The rear of the robot's elbow housing is open so that a motor can go in. Please design the cap for it.

Datum: elbow axis; x to the rear, y across, z up. The housing ends in a flat face at x 54. Its outline there is a rounded rectangle (superellipse, exponent 4), y ±45 and z −45 to 70, whose top and bottom slope in by 1.2° from y 0 toward each side. It has M3 threads, 8 deep, at y ±31, z 55 and at y ±36, z −26.

The motor's encoder cap, 32 mm across and centred on y 8, z −14, sticks out to x 72. It must not be touched, even if someone leans on the cap.

The elbow swings close to people, so no corners. It comes off for belt work. We build 150 arms a year, and tooling money is spoken for.

The encoder fixes the depth. It stands 18 mm out of the housing, so I make the cap 24 mm deep with a 2.5 mm wall. That leaves 3.5 mm behind most of the encoder for a push from outside, but only a little over 2 mm at its lower edge, where the dome draws in.

The outline carries on from the housing's own section, starting 0.3 mm inside it. It then draws in slowly at first and faster toward the end, to 20 mm all round, so the elbow ends in a soft dome, with no corner.

A double-curved shell like this would need a mould with shaped halves. Printed in PA12 powder it needs no tooling, and paint covers the grain.

Four notches take the M3 screws from behind. Each leaves 4 mm of plastic under the head and opens outward, so the cap comes off with one straight driver. Left plain, the notches cut through the dome with sharp, square edges, which people near the elbow can meet, so these edges get a 1 mm round. It runs unbroken round each notch, because the notch's floor meets its walls in a 0.3 mm fillet. That still leaves a flat 6 mm wide for the 5.5 mm head.

CAD program (build123d, mm):

```python
"""Elbow cover. Goes on from the housing's section and rounds it off; it lies in the housing's frame."""

import math
from build123d import *

PX, NX, PY, NY, PZ, NZ = (Vector(v) for v in ((1, 0, 0), (-1, 0, 0), (0, 1, 0), (0, -1, 0), (0, 0, 1), (0, 0, -1)))
ELBOW_OFFSET = 25
DRAFT = 1.2
CLEARANCE = {2.5: 2.7, 3: 3.4, 4: 4.5, 5: 5.5, 6: 6.6, 10: 11}  # ISO 273
COVER_WALL = 2.5
COVER_FOOT = 4  # plastic under a cover screw's head
COVER_NOTCH = 6.6
NOTCH_ROUND, NOTCH_ROOT = 1, 0.3  # at a notch's mouth, which a hand meets, and round its floor, clear of the screw's head


def polar(radius, angle, centre=(0, 0)):
    return centre[0] + radius * math.cos(math.radians(angle)), centre[1] + radius * math.sin(math.radians(angle))


ELBOW_NOSE = -86
ELBOW_REAR = 54
ELBOW_END = 78
ELBOW_BOTTOM = -45
NOSE_R = 45


def facing(at, out):
    """The plane at a point that looks toward "out"; its x lies along X, or along Y if it looks along X."""
    return Plane(at, x_dir=PY if abs(out.X) > 0.9 else PX - out * out.X, z_dir=out)


def bends(corners, grow=0):
    """An outline that runs anticlockwise round circles (x, y, radius), like a belt; a negative radius is a hollow. Gives (centre, radius, start, end) of each arc."""
    circles = [((x, y), r + grow) for x, y, r in corners]
    normals = [math.degrees(math.atan2(b[1] - a[1], b[0] - a[0]) - math.acos((ra - rb) / math.dist(a, b))) for (a, ra), (b, rb) in zip(circles, circles[1:] + circles[:1])]
    return [(c, r, normals[k - 1], normals[k - 1] + ((normals[k] - normals[k - 1]) % 360 if r > 0 else -((normals[k - 1] - normals[k]) % 360))) for k, (c, r) in enumerate(circles)]


def outline(corners, grow=0):
    """The face inside such an outline."""
    arcs, edges = bends(corners, grow), []
    for (c, r, a, b), (c2, r2, a2, _) in zip(arcs, arcs[1:] + arcs[:1]):
        edges += [Edge.make_three_point_arc(polar(r, a, c), polar(r, (a + b) / 2, c), polar(r, b, c)), Edge.make_line(polar(r, b, c), polar(r2, a2, c2))]
    return Face(Wire(edges))


def barrel(at, way, radius, length, slope=0):
    """A cylinder from a point, or a cone that narrows by the slope."""
    plane = facing(at, way)
    return Solid.make_cone(radius, radius - length * math.tan(math.radians(slope)), length, plane) if slope else Solid.make_cylinder(radius, length, plane)


def section(x, half, z0, z1, fullness, slope=DRAFT):
    """A superelliptic outline across X; top and bottom slope in by the draft, from y = 0 toward each side. fullness: 2 is an ellipse, 6 nearly square."""
    mid, high, lean = (z0 + z1) / 2, (z1 - z0) / 2, math.tan(math.radians(slope))
    halves = []
    for side in (1, -1):
        points = []
        for k in range(17):
            c, s = math.cos(k * math.pi / 16), math.sin(k * math.pi / 16)
            r = (abs(c) ** fullness + abs(s) ** fullness) ** (-1 / fullness)
            points.append(Vector(x, side * half * r * s, mid + (high - lean * half * r * s) * r * c))
        ways = [Vector(0, way * side, -lean).normalized() * (high * math.pi / 16) for way in (1, -1)]
        halves.append(Edge.make_spline(points, ways, parameters=list(range(17)), scale=False))
    return Wire(halves)


def hull(rows, wall=0):
    """A smooth body along X through rows (x, half width, bottom, top, fullness)."""
    return Solid.make_loft([section(x, half - wall, z0 + wall, z1 - wall, n) for x, half, z0, z1, n in rows])


ELBOW_TOP = ELBOW_OFFSET + NOSE_R
ELBOW_ROWS = ((ELBOW_NOSE - 4, NOSE_R, -20, ELBOW_TOP, 2), (-77, NOSE_R, -21, ELBOW_TOP, 2.05), (-64, NOSE_R, -27, ELBOW_TOP, 2.4), (-50, NOSE_R, -38, ELBOW_TOP, 3),
              (-34, NOSE_R, -44.5, ELBOW_TOP, 3.7), (-14, NOSE_R, ELBOW_BOTTOM, ELBOW_TOP, 4), (10, NOSE_R, ELBOW_BOTTOM, ELBOW_TOP, 4), (34, NOSE_R, ELBOW_BOTTOM, ELBOW_TOP, 4), (ELBOW_REAR + 4, NOSE_R, ELBOW_BOTTOM, ELBOW_TOP, 4))
ELBOW_COVER_SCREWS = ((31, ELBOW_TOP - 15, 45), (-31, ELBOW_TOP - 15, 135), (-36, -26, 205), (36, -26, -25))

_, half, z0, z1, fullness = ELBOW_ROWS[-1]
depth = ELBOW_END - ELBOW_REAR
shape = ((0, 0.3), (0.2, 0.6), (0.4, 1.4), (0.58, 3), (0.74, 5.5), (0.86, 8.5), (0.94, 12), (0.985, 16), (1, 20))  # share of the depth, inset
dome = lambda wall: hull([(ELBOW_REAR + f * (depth - wall), half - inset, z0 + inset, z1 - inset, fullness) for f, inset in shape], wall)
slot = lambda y, z, way, r: outline(((y, z, r), (*polar(20, way, (y, z)), r)))
with BuildPart() as dish:
    add(dome(0))
    notches = [Solid.extrude(Plane.YZ.offset(ELBOW_REAR + COVER_FOOT) * slot(*s, COVER_NOTCH / 2), (depth, 0, 0)) for s in ELBOW_COVER_SCREWS]
    add([notch.fillet(NOTCH_ROOT, notch.faces().sort_by(Axis.X)[0].edges()) for notch in notches], mode=Mode.SUBTRACT)
    mouths = [edge for face in dish.faces().filter_by(GeomType.BSPLINE) for edge in face.edges() if ELBOW_REAR + 1 < min(v.X for v in edge.vertices()) < ELBOW_END - 1]
    fillet(mouths, NOTCH_ROUND)  # while the dome is solid, and has no freeform faces but its outer ones
    bosses = [Solid.extrude(Plane.YZ.offset(ELBOW_REAR) * slot(*s, COVER_NOTCH / 2 + 1.6), (depth, 0, 0)) for s in ELBOW_COVER_SCREWS]
    add(dome(COVER_WALL).cut(*bosses), mode=Mode.SUBTRACT)
    add([barrel((ELBOW_REAR, y, z), PX, CLEARANCE[3] / 2, COVER_FOOT) for y, z, _ in ELBOW_COVER_SCREWS], mode=Mode.SUBTRACT)

result = dish.part
```
